Two supports carry the water tanks of a cleaning robot above its battery and pumps. Each machine takes two, so 4,000 are needed a year.

Measured from the top of the steel base plate and the machine's centre line:
- The tank shelf, 4 mm steel, lies on top; its underside is at 226. It is held by M6 × 10 screws from above at ±194, and is unscrewed for repairs.
- Equipment below, up to 205 high near the centre, must stay free.
- The base plate ends at ±218 at the tightest spot.
- Fore and aft there are 22 mm behind the support's middle and 25 ahead, before the masts.
- Shelf, tanks and water weigh about 75 kg. One support takes up to 400 N, doubled when the machine drops off a threshold.
- Leaks and splashes happen.

The load must cross over the equipment and come down at the edges of the base plate, so the part is a wide hoop. It is one strip of S235, 40 × 6 mm, laser cut, bent twice and welded down by its feet. Against leaks and splashes it is then painted together with the frame, with its threads plugged.

Outside it is 432 wide, which keeps the feet 2 mm inside the plate's edge, and 226 high. Its underside is at 220, 15 above the tallest unit. A width of 40 leaves 2 mm to the mast behind and 5 to the one ahead.

I take the top as a beam 420 long that gets no help from its corners. With 800 N spread along it, the moment is 800 × 420 / 8 = 42 N m, and 40 × 6² / 6 = 240 mm³ gives 175 MPa, below the 235 of the steel. The M6 holes go through the 6 mm and are drilled and tapped after bending, since their edges lie only 5 mm from the bends. Stiff corners bring at most 800 × 420 / 12 = 28 N m there; the 34 × 6² / 6 = 204 mm³ left beside a hole gives 137 MPa, which holds too.

CAD program (CadQuery, mm):

```python
"""Shelf hoop. z = 0 is the floor, 204 below the top of the base plate; x = 0 is the hoop's middle."""

import cadquery as cq

SIDES = (1, -1)  # left, right
BASE_Z = 196
BASE_T = 8
BASE_TOP = BASE_Z + BASE_T
SHELF_Z = 430
HOOP_HALF = 216
HOOP_T = 6
HOOP_SCREW = 194


def rounded(half, top, radius):
    """A block standing on the base plate, with its two upper corners rounded."""
    return (
        cq.Workplane("XY", origin=(0, 0, BASE_TOP))
        .box(40, 2 * half, top - BASE_TOP, centered=(True, True, False))
        .edges("|X and >Z")
        .fillet(radius)
    )


bend = HOOP_T + 2  # inner radius

hoop = (
    rounded(HOOP_HALF, SHELF_Z, bend + HOOP_T)
    .cut(rounded(HOOP_HALF - HOOP_T, SHELF_Z - HOOP_T, bend))
    .faces(">Z")
    .workplane(origin=(0, 0, SHELF_Z))
    .pushPoints([(0, s * HOOP_SCREW) for s in SIDES])
    .hole(6, HOOP_T)
)

result = hoop
```
